A steering cylinder on a forklift's rear axle turns each wheel through a pair of short links, one above and one below the joint. Design the single link.

The two joints are 78 mm apart. At each, a hardened pin of 20.03 mm diameter must sit tight in the link, because it turns in the bushed eye between the pair. Those eyes are 19 mm thick, and the links lie 0.4 mm off them.

The links push and pull. If one wheel is jammed while the steering is at its relief pressure, a pair carries 54 kN, so one link takes 27 kN. Water and grit from the floor reach the joint.

Four go into each truck: 480 a year.

A short straight link that both pushes and pulls needs only a flat plate with two eyes. Each link is laser-cut from 9.53 mm S355, and both holes are then reamed to 20 mm: the pins have 0.03 mm of interference, which a cut hole can't hold.

The plate is 36 mm wide with fully round ends, 114 mm over all. At an eye, (36 - 20) x 9.53 = 152 mm² remain. In the jammed case that gives 27,000 / 152 = 177 MPa, half of yield. The pin presses on the hole with 142 MPa, without sliding, so the link needs neither bush nor hardening.

At 78 mm between the eyes the plate is too stubby to buckle. It is the same on both faces, so one part serves above and below, left and right.

The model, in FreeCAD:

```python
"""Steering link."""

import FreeCAD as App
import Part
from FreeCAD import Vector

T10 = 9.53
LINK = 78
R = 18

# Outline with fully rounded ends
outline = Part.Wire([
    Part.LineSegment(Vector(0, -R, 0), Vector(LINK, -R, 0)).toShape(),
    Part.Arc(Vector(LINK, -R, 0), Vector(LINK + R, 0, 0), Vector(LINK, R, 0)).toShape(),
    Part.LineSegment(Vector(LINK, R, 0), Vector(0, R, 0)).toShape(),
    Part.Arc(Vector(0, R, 0), Vector(-R, 0, 0), Vector(0, -R, 0)).toShape(),
])
link = Part.Face(outline).extrude(Vector(0, 0, T10))

holes = [Part.makeCylinder(20 / 2, T10, Vector(x, 0, 0)) for x in (0, LINK)]
result = link.cut(holes).removeSplitter()

Part.show(result)
```
